Three of these, all alike, stand end to end on a motor shaft ground to 22.025 mm and carry the magnets. Each has 25 mm of shaft length and holds six arc magnets of 50°, 24.5 mm long and 3.2 mm thick, with an inner radius of 21.05 mm. To smooth the torque, each core's magnets must stand 6.67° further round than those of the core before it; two straight 4 mm pins, opposite each other on a 31 mm circle, run through the first two cores and into the third to fix this. The motor's peak of 8 Nm is shared by the three at up to 4,000 rpm, and the magnets' field in the core hardly changes as it turns. 18,000 a year.

A steady field needs no laminations, so the core can be one solid piece of magnetic steel. Pressing and sintering gives its outline and holes straight from the tool; only the bore is ground, to 22 mm, for a shrink fit of 0.025 mm.

The body is 42 mm across. Six ribs 0.8 mm high stand between the magnets with 0.1 mm of play at each flank. They place the magnets for gluing and back up the glue under torque.

One tool has to serve all three positions. The core therefore has three pairs of pin holes, at 6.67°, 60° and 113.33°. Turning a core back by 53.33° brings the next pair to the pins. The magnet seats repeat every 60°, so its magnets end up 6.67° further on. Between hole and bore 2.5 mm of metal stays, or 1.8 mm at the lead-in that helps the core onto the shaft.

CAD program (build123d, mm):

```python
"""Rotor core."""

from math import cos, radians, sin
from build123d import *

LEAD = 0.5  # lead-in chamfers
SLOTS = 18
POLES = 6
SLOT_PITCH = 360 / SLOTS
CORE_D = 42
CORE_BORE = 22
CORE_L = 25
CORE_RIB_H = 0.8
CORE_RIB_PLAY = 0.1
CORE_PIN_D = 4
CORE_PIN_CIRCLE = 31
MAGNET_ARC = 50
MAGNET_ROWS = 3
POLE_PITCH = 360 / POLES
SKEW = SLOT_PITCH / MAGNET_ROWS
UP = (Align.CENTER, Align.CENTER, Align.MIN)
CUT = Mode.SUBTRACT


def polar(r, angle, *z):
    return (r * cos(radians(angle)), r * sin(radians(angle)), *z)


def bolt_circle(d, count, start=0):
    return [polar(d / 2, start + 360 * k / count) for k in range(count)]


def sector(r0, r1, angle, z=0, inset=0, radius=0):
    """A piece of a ring about +x, its flanks set in by inset."""
    apex = inset / sin(radians(angle / 2))
    x, y = polar(3 * r1, angle / 2)
    with BuildSketch(Plane.XY.offset(z)) as sketch:
        Circle(r1)
        Circle(r0, mode=CUT)
        Polygon((apex, 0), (apex + x, -y), (apex + x, y), align=None, mode=Mode.INTERSECT)
        if radius:
            fillet(sketch.vertices(), radius)
    return sketch.sketch


CORE_TURNS = [row * (SKEW - POLE_PITCH) for row in range(MAGNET_ROWS)]  # each row turns another pair of holes to the pins
CORE_HOLES = [spot for turn in CORE_TURNS for spot in bolt_circle(CORE_PIN_CIRCLE, 2, SKEW - turn)]


def core_outline():
    with BuildSketch() as outline:
        Circle(CORE_D / 2)
        with PolarLocations(0, POLES, POLE_PITCH / 2):
            add(sector(CORE_D / 2 - 1, CORE_D / 2 + CORE_RIB_H, POLE_PITCH - MAGNET_ARC, inset=CORE_RIB_PLAY, radius=0.3))
    return outline.sketch


bore = CORE_BORE

mouth = CORE_BORE / 2 + 0.2
with BuildPart() as core:
    extrude(core_outline(), CORE_L)
    Hole(bore / 2)
    Cone(mouth + LEAD, mouth, LEAD, align=UP, mode=CUT)
    with Locations(*CORE_HOLES):
        Hole(CORE_PIN_D / 2)

result = core.part
```
